Two of a drone's four rotors turn clockwise, seen from above. Each has two of these folding blades.

- The tip runs at 155 mm radius; the blade pivots at 14.5 mm on a 5 mm post.
- Between hub and retaining screw there are 6 mm, of which two washers take 1 mm each.
- The hub's middle block is 14 mm wide and ends 5.5 mm from the post's axis. The blade must fold about 100° either way, and stop against it.
- Lift: 5.1 N a rotor at 5,000 rpm for long flights, 10.6 N at 7,200 rpm.
- Blades are spares that soldiers replace, so every one must balance its partner.
- −20 to +50 °C, rain, grass.
- 1,200 a year, plus spares.

Equal weight and 1,200 pieces a year both point to a mould. I use nylon with 30% glass, which stays stiff in a thin section.

The blade twists at a pitch of 110 to 125 mm over its outer half. Seen from above it is widest, 29 mm, at 45 mm radius and narrows to 6 at the tip; thickness falls from 3.2 to 1.2 mm. The nose is round. The trailing edge stays 0.6 mm thick, because I do not trust glass-filled nylon to fill less over that length.

The root is an eye of 10 mm, 4 thick, bored 5.2. At 7,200 rpm, some 6 g at 70 mm radius pull with 0.006 × 0.07 × 754² = 240 N. The eye's two sides measure 2 × 2.4 × 4 = 19 mm², so they see about 13 MPa.

An 8.4 mm wide shank follows. Its straight flank meets the corner of the hub's block at 100°, so the fold stops there without a separate pin.

The other two rotors' blades are mirror images that fit the same post, where they would push down instead of up, and this eye also goes on upside down. So the shank's upper face has "CW" sunk into it, 3 mm high and 0.3 deep, 6.5 to 9.5 mm from the post's axis, where the washer leaves it in sight. This blade belongs on the two red hubs, with its letters up. I ask the designer of the anticlockwise blade for "CCW" in the same place, 2.5 mm high, so that three letters fit across the 8.4 mm shank.

The part in build123d (millimetres):

```python
"""CW blade. The origin lies on the post's axis, halfway up the eye; the radii in BLADE_ROWS count from the rotor's axis."""

import math
from build123d import *

PIVOT = 14.5
PROP_RADIUS = 155
PROP_PITCH = 110
EYE_D = 10
EYE_BORE = 5.2
EYE_T = 4
BLADE_ROWS = [(20, 3.4, -3.4, 3.2, 0, 0), (24, 4, -4, 3.1, 0.05, 0), (29, 7.5, -7.5, 2.9, 0.42, 0.3), (36, 11, -12, 2.7, 0.8, 0.5),
              (45, 12, -17, 2.5, 1.1, 0.7), (57, 11.7, -16, 2.3, 1.15, 0.9),
              (75, 10.7, -13.7, 2, 1.15, 1.2), (95, 9.3, -11.3, 1.8, 1.1, 1.6), (115, 7.7, -9, 1.6, 1.05, 2), (135, 5.7, -7, 1.4, 1, 2.5),
              (147, 3.8, -6, 1.3, 1, 2.8), (PROP_RADIUS, 0.5, -5.5, 1.2, 1, 3)]
CHORD_POINTS, NOSE_LAND, TAIL_LAND = (0, 0.25, 0.5, 0.75, 1), 0.2, 0.6  # the mould fills no thinner tail
SHANK = (8.5, 8.4)
MARK_FROM, MARK_DEPTH = 6.5, 0.3  # the washer over the eye ends 5 from the post's axis
ADD = Mode.ADD
CUT = Mode.SUBTRACT
HERE = Location()


def outline(corners, grow=0):
    """A face through corners (u, v) or (u, v, radius)."""
    face = Face(Wire.make_polygon([c[:2] for c in corners]))
    for u, v, radius in (c for c in corners if len(c) > 2 and c[2]):
        face = face.fillet_2d(radius, [face.vertices().sort_by_distance((u, v, 0))[0]])
    return Face(face.outer_wire().offset_2d(grow, kind=Kind.INTERSECTION)) if grow else face


def oblong(u0, u1, v0, v1, radius=0):
    return outline([(u0, v0, radius), (u1, v0, radius), (u1, v1, radius), (u0, v1, radius)])


def disc(d, at=(0, 0)):
    return Face(Wire.make_circle(d / 2, Plane(origin=(*at, 0))))


def across(axis, at):
    return {"x": Plane.YZ.offset(at), "y": Plane.XZ.offset(-at), "z": Plane.XY.offset(at)}[axis].location


def prism(axis, sketch, start, end, mode=ADD, on=HERE):
    way = Vector(*(axis == k for k in "xyz"))
    faces = [on * across(axis, start) * face for face in (sketch if isinstance(sketch, list) else [sketch])]
    extrude(faces, amount=end - start, dir=(on * Location(way)).position - on.position, mode=mode)


def rod(axis, d, start, end, spots=((0, 0),), mode=ADD, on=HERE):
    prism(axis, [disc(d, spot) for spot in spots], start, end, mode, on)


def blade_line(row, turn, side):
    """A section's upper side (1), camber line (0) or lower side (-1), from the leading edge on; turn is 1 for anticlockwise."""
    r, lead, trail, thick, share, rise = row
    slope, chord, points = share * PROP_PITCH / (2 * math.pi * r), lead - trail, []
    for t in CHORD_POINTS:
        u = t * t if side else t  # the sides leave the nose square to the chord, which rounds it
        y = lead - u * chord
        camber = 0.16 * min(share, 1) * chord * u * (1 - u)
        half = (NOSE_LAND * (1 - u) + TAIL_LAND * u) / 2 + 1.3 * (thick - NOSE_LAND - 0.1) * t * (1 - u)
        points.append(Vector(r - PIVOT, turn * y, rise + slope * y + camber + side * half))
    return Edge.make_spline(points, parameters=list(CHORD_POINTS))


def blade_section(row, turn):
    upper, lower = blade_line(row, turn, 1), blade_line(row, turn, -1)
    return Wire([upper, Edge.make_line(upper @ 1, lower @ 1), lower, Edge.make_line(lower @ 0, upper @ 0)])


def eye_outline():
    length, width = SHANK
    return (disc(EYE_D) + oblong(0, length, -width / 2, width / 2) + disc(width, (length, 0))).face()


def mark():
    """The letters CW, 3 high, drawn upright on the line v = 0."""
    c = [(-2.9, 0, 0.6), (-0.9, 0), (-0.9, 0.5), (-2.4, 0.5), (-2.4, 2.5), (-0.9, 2.5), (-0.9, 3), (-2.9, 3, 0.6)]
    w = [(-0.3, 3), (0.4, 0), (0.9, 0), (1.3, 1.85), (1.7, 0), (2.2, 0), (2.9, 3), (2.4, 3), (1.96, 1.1), (1.55, 3), (1.05, 3),
         (0.64, 1.1), (0.2, 3)]
    return [outline(c), outline(w)]


turn = -1

with BuildPart() as part:
    add(Solid.make_loft([blade_section(row, turn) for row in BLADE_ROWS]))
    prism("z", eye_outline(), -EYE_T / 2, EYE_T / 2)
    rod("z", EYE_BORE, -EYE_T, EYE_T, mode=CUT)
    # the letters' heads point to the blade's tip
    prism("z", mark(), EYE_T / 2 - MARK_DEPTH, EYE_T, CUT, Pos(MARK_FROM, 0, 0) * Rot(Z=-90))

result = part.part
```
